Needed: the bladed rotor body of a 92 mm server fan, 100,000 a year, for 7,500 rpm, clockwise seen from the inlet, and about 87 m³/h at 150 Pa. Heights are from the frame's exhaust face.
- Frame: bore radius 44.0 mm at the exhaust and 44.3 mm near the inlet; seven struts up to 7 mm; motor tray up to 7.5 mm, 22.6 mm in radius. A guard disc is at 39.2 mm, and 5 mm must stay free below it.
- Steel motor cup: 41 mm across, 24 mm deep, 0.8 mm thick, open end at 8.5 mm. Its floor has an 8 mm centre hole, three 2.4 mm holes at 11 mm radius and three 6 mm air holes at 9.5 mm radius, in between. It must be centred, and passes 0.05 N·m.
- Shaft: 2.99 mm, up to 32.8 mm, with a 2.3 mm groove near its end, held without a separate fastener from 27 mm up.
- Balance must be adjustable near the open end.
- UL 94 V-0.

At 34 m/s tip speed the blades must stay stiff and alike, so the impeller is one injection moulding in PBT-GF30 V0, gated at the hub and moulded round the shaft. Plastic fills the shaft's groove and locks it.

Nine blades reach 43.4 mm radius, 0.7 to 0.9 mm short of the bore. Each spans 35° of its 40° share, so none overlaps the next and the mould opens straight. They fall 21.5 mm from leading to trailing edge and are thickest in the middle.

The hub is a 1.5 mm shell over the cup. Six ribs bite by 0.045 mm and centre it. Three studs pass through its floor and are staked hot into 4.2 mm heads; 0.05 N·m at 11 mm radius is only 1.5 N per stud. Heads moulded on would neither leave the mould nor pass the cup's 2.4 mm holes, so the studs are moulded as plain pins, 4.2 mm long and tapering from 2.3 to 1.7 mm. That is plastic enough to fill the holes and form heads 0.7 mm high. The ribs are short, so the studs find their holes before the cup starts to press.

Three 6 mm vents match the cup's air holes and let out the motor's heat. Twelve pockets in the rim take balancing putty.

The part in FreeCAD (millimetres):

```python
"""Impeller. z = 0 lies 4 mm below the frame's exhaust face, and z points to the inlet."""

import math

import FreeCAD as App
import Part
from FreeCAD import Vector

HUB_R, SHELL = 22.6, 1.5
BLADES, BLADE_START, BLADE_SPAN, SWEEP = 9, 18, 35, 8
TIP_R, BLADE_TOP, HUB_LOW, HUB_TOP, HUB_DRAFT = 43.4, 35.5, 12.5, 38, 0.5
BLADE_ROWS = [(0, 0, 1.2), (0.25, 3.6, 2.2), (0.5, 8.4, 2.6), (0.75, 14.3, 2.4), (1, 21.5, 1.6)]  # share of the chord, drop, thickness along the axis
CUP_R = 20.5
CUP_T = 0.8
CUP_BEND = 2.4
GRIP_L, PRESS = 6.4, 0.09  # the ribs bite only after the studs have entered their holes
VENT_R, VENT = 9.5, 6
POCKETS, POCKET_SPAN, POCKET_T, POCKET_H = 12, 20, 1.1, 3  # for balancing putty
STUDS, STUD_R, STUD, STUD_HOLE, STAKE_D, STAKE_H = 3, 11, 2, 2.4, 4.2, 0.7  # STUD is the moulded pin's mean diameter
CUP_H = HUB_TOP - SHELL - HUB_LOW
SHAFT_LOW, SHAFT_TOP, BOSS_Z, BOSS_R = 5.2, 36.8, 31, 3.3
ANCHOR_Z = 35  # a groove in the shaft that the impeller's hub fills
CLIP_GROOVE = 2.3
CLIP_T = 0.6
BEARING_BORE = 3
SHAFT = BEARING_BORE - 0.01  # the shaft slides in its 3 mm bearings
TUBE_Z = 7
SHAFT_L, GROOVE_Z, GROOVE_W, CHAMFER = SHAFT_TOP - SHAFT_LOW, TUBE_Z - CLIP_T - SHAFT_LOW, CLIP_T + 0.05, 0.2

ORIGIN, AXIS = Vector(0, 0, 0), Vector(0, 0, 1)


def polar(radius, angle):
    return Vector(radius * math.cos(math.radians(angle)), radius * math.sin(math.radians(angle)), 0)


def around(shape, count):
    """Copies of a shape, evenly spaced about the axis."""
    return [shape.rotated(ORIGIN, AXIS, 360 * i / count) for i in range(count)]


def round_top(shape, radius):
    """Fillet the highest edge of a shape."""
    return shape.makeFillet(radius, [max(shape.Edges, key=lambda edge: edge.CenterOfMass.z)])


def blade(under=False):
    """One cambered blade, swept forward at its tip; or the room under it."""
    sections = []
    for share, drop, thick in BLADE_ROWS:
        angle, z = BLADE_START + share * BLADE_SPAN, BLADE_TOP - drop
        root, tip = polar(HUB_R, angle + SWEEP), polar(TIP_R, angle)
        along = (tip - root).normalize()
        corners = [(root - along, HUB_LOW - 1), (tip + along * 3, HUB_LOW - 1), (tip + along * 3, z), (root - along, z)] if under else [
            (root - along, z - thick / 2), (tip - along * 0.2, z - thick / 2), (tip, z), (tip - along * 0.2, z + thick / 2), (root - along, z + thick / 2)]
        points = [Vector(p.x, p.y, h) for p, h in corners]
        sections.append(Part.makePolygon(points + points[:1]))
    return Part.makeLoft(sections, True, False, False, 8)


def rim_sector(span):
    """A piece of the ring that lies between the cup and the bottom of a balancing pocket."""
    corners = [(CUP_R, 0), (CUP_R + POCKET_T, 0), (CUP_R + POCKET_T - 0.05, POCKET_H), (CUP_R, POCKET_H), (CUP_R, 0)]
    profile = Part.Face(Part.makePolygon([Vector(x, 0, z) for x, z in corners]))
    return profile.revolve(ORIGIN, AXIS, span).rotated(ORIGIN, AXIS, -span / 2)


def sleeve(outer, bore, height):
    return Part.makeCylinder(outer / 2, height).cut(Part.makeCylinder(bore / 2, height))


def make_shaft():
    groove = sleeve(SHAFT, CLIP_GROOVE, GROOVE_W)
    shaft = Part.makeCylinder(SHAFT / 2, SHAFT_L)  # knurled inside the boss; drawn plain
    shaft = shaft.makeChamfer(CHAMFER, [edge for edge in shaft.Edges if isinstance(edge.Curve, Part.Circle)])
    return shaft.cut([
        groove.translated(Vector(0, 0, GROOVE_Z)),
        groove.translated(Vector(0, 0, ANCHOR_Z - SHAFT_LOW)),
    ])


height, under = HUB_TOP - HUB_LOW, HUB_TOP - SHELL
base = Vector(0, 0, HUB_LOW)
pocket = rim_sector(POCKET_SPAN).translated(base)

# under a blade the hub's draft runs the other way
foot = Part.makeCone(HUB_R + 0.05, HUB_R + HUB_DRAFT, height, base).common(blade(under=True))

hollow = round_top(Part.makeCone(HUB_R - SHELL, HUB_R - SHELL - HUB_DRAFT, CUP_H, base), 1)
hub = round_top(Part.makeCone(HUB_R, HUB_R - HUB_DRAFT, height, base), 2)
# the seam of the hub's wall hides behind the high end of a blade
hub = hub.rotated(ORIGIN, AXIS, BLADE_START + SWEEP + 0.45)
impeller = hub.cut(hollow)
impeller = impeller.fuse(around(foot, BLADES)).fuse(around(blade(), BLADES))

# balancing pockets in the rim
impeller = impeller.cut(around(pocket, POCKETS))

# air enters at the rim, cools board and winding, and leaves here
vent = Part.makeCylinder(VENT / 2, HUB_TOP + 1, polar(VENT_R, 180 / STUDS))
impeller = impeller.cut(around(vent, STUDS))

# ribs that centre the rotor cup
draft = GRIP_L * math.tan(math.radians(1))
rib = Part.makeWedge(
    -0.8, 0, -0.75, -0.75 + draft, -0.8 + draft,
    0.8, GRIP_L, 0.75, 0.75 - draft, 0.8 - draft,
)
rib = rib.rotated(ORIGIN, Vector(1, 0, 0), -90).translated(Vector(CUP_R + 0.2, 0, under))
cup = round_top(
    Part.makeCylinder(CUP_R - PRESS / 2, CUP_H - PRESS / 2, Vector(0, 0, HUB_LOW + PRESS / 2)),
    CUP_BEND + CUP_T - PRESS / 2,
)
cup = cup.rotated(ORIGIN, AXIS, 30)  # its seam lies between two ribs
impeller = impeller.fuse(around(rib, 6)).cut(cup)

# the boss that is moulded round the shaft
boss = Part.makeCone(BOSS_R, BOSS_R + 0.2, under - BOSS_Z, Vector(0, 0, BOSS_Z))
impeller = impeller.fuse(boss).cut(make_shaft().translated(Vector(0, 0, SHAFT_LOW)))

# studs, staked hot over the cup's floor, carry the torque; drawn as moulded, with the plastic that fills the holes and forms the heads
stud_l = (STUD_HOLE ** 2 * CUP_T + STAKE_D ** 2 * STAKE_H) / STUD ** 2
stud = Part.makeCone(STUD / 2 + 0.15, STUD / 2 - 0.15, stud_l, Vector(STUD_R, 0, under), Vector(0, 0, -1))
impeller = impeller.fuse(around(stud, STUDS))

result = impeller.removeSplitter()
Part.show(result)
```
